Three phases of a motor winding meet at one point, and this part is that point.

- It joins three upright wire tails, 3.3 mm thick, at a radius of 58.6 mm from the motor's axis, at 11.5°, 131.5° and 251.5°. They are soldered.
- It lies flat in an insulating tray. The tray's inner rim ends at a radius of 47 mm.
- Other tails stand at the same 58.6 mm radius every 30°, and more at 64.2 mm. It must not touch them.
- Midway between each tail at 58.6 mm and the nearest one at 64.2 mm, which is 8 mm away, the tray has an upright rib 1 mm thick.
- Another tray rests 3.5 mm above the floor it lies on.
- Current: 40 A a phase continuously, 100 A at peak, at about 100 °C.
- One motor takes one; 6,000 motors a year.

The free lane is between the tray's rim and the ring of tails, so the bar runs there as an arc at a radius of 50 mm. At 5.5 mm wide it keeps 4.2 mm from the tails it passes. It spans 240°, which is enough to reach three points; a full ring would only add copper. Three short radial arms lead out to the tails.

The strip is copper, 1.5 mm thick: 8.25 mm², about the section of the wire it joins, or 4.8 A/mm² at 40 A. It fits well under the upper tray.

Each arm ends in a 6.5 mm eye with a 3.5 mm hole, which leaves 0.1 mm round the tail for solder. The eye clears the tray's rib by 0.2 mm, so it can't grow much. The bar is stamped flat, without bends, and stays bare so that the solder takes.

The model, in build123d:

```python
"""Star bar."""

import math
from build123d import *

TEETH = 12
TOOTH_W, TIP_X = 19.5, 55.5
FILM = 0.25
FILM_PROUD = 2.5
WIRE_PITCH = 3.4
LAYER_TURNS = (6, 4)
ROW_X = TIP_X + FILM + WIRE_PITCH / 2
LAYER_Y = [TOOTH_W / 2 + FILM + WIRE_PITCH * (0.5 + k * math.sin(math.pi / 3)) for k in (0, 1)]     # the second layer lies in the furrows of the first
HEAD_R = 5.2
HEAD_H = [FILM_PROUD + HEAD_R + k * WIRE_PITCH for k in (0, 1)]
BAR_T, BAR_W, LANES = 1.5, 5.5, (50, 67.5)                      # copper links of 8 mm2, on an inner and an outer lane
EYE_D = 6.5
EYE_HOLE = 3.5
TERMINAL_D = 15
CLINCH = (8.7, 2, 6.4, 0.9)                                     # M5 nut: body and its height, shank and its length
STAR_TEETH = (6, 2, 10)


def polar(radius, degrees):
    return radius * math.cos(math.radians(degrees)), radius * math.sin(math.radians(degrees))


def corners(sketch):
    """The vertices at which a sketch's outline has a kink."""
    found = []
    for wire in sketch.wires():
        edges = wire.order_edges()
        found += [after @ 0 for before, after in zip(edges[-1:] + edges, edges) if (before % 1).get_angle(after % 0) > 5]
    return [v for v in sketch.vertices() if any((Vector(v) - point).length < 0.001 for point in found)]


HALF_SLOT = 180 / TEETH


def coil_turns():
    """Row, distance from the tooth's middle and head height of each turn: six outward on the tooth, four back on top of them."""
    first, second = LAYER_TURNS
    return [*[(ROW_X + WIRE_PITCH * k, LAYER_Y[0], HEAD_H[0]) for k in range(first)], *[(ROW_X + WIRE_PITCH * (first - 1.5 - k), LAYER_Y[1], HEAD_H[1]) for k in range(second)]]


START = coil_turns()[0][:2]


def bearing_of(point, tooth=0):
    """Radius and angle of a coil's tail on that tooth, counted from tooth 0."""
    return math.hypot(*point), math.degrees(math.atan2(point[1], point[0])) + 2 * HALF_SLOT * tooth


def make_link(runs, eyes, terminal=None):
    """A copper strip along runs of radius and angle: round the axis where the radius stays, else straight. Each eye takes a coil's tail."""
    with BuildPart() as link:
        with BuildSketch() as strip:
            for run in runs:
                for (radius, angle), (next_radius, next_angle) in zip(run, run[1:]):
                    if radius == next_radius:
                        SlotArc(CenterArc((0, 0), radius, angle, next_angle - angle, mode=Mode.PRIVATE), BAR_W)
                    else:
                        SlotArc(Line(polar(radius, angle), polar(next_radius, next_angle), mode=Mode.PRIVATE), BAR_W)
            with Locations(*[polar(*eye) for eye in eyes]):
                Circle(EYE_D / 2)
            if terminal:
                with Locations(polar(*terminal)):
                    Circle(TERMINAL_D / 2)
            fillet(corners(strip), BAR_T / 2)
        extrude(amount=BAR_T)
        with Locations(*[polar(*eye) for eye in eyes]):
            Hole(EYE_HOLE / 2)
        if terminal:
            with Locations(polar(*terminal)):
                Hole(CLINCH[2] / 2)
    return link.part


eyes = [bearing_of(START, tooth - min(STAR_TEETH)) for tooth in sorted(STAR_TEETH)]

result = make_link([[eyes[0], (LANES[0], eyes[0][1]), (LANES[0], eyes[2][1]), eyes[2]], [(LANES[0], eyes[1][1]), eyes[1]]], eyes)
```
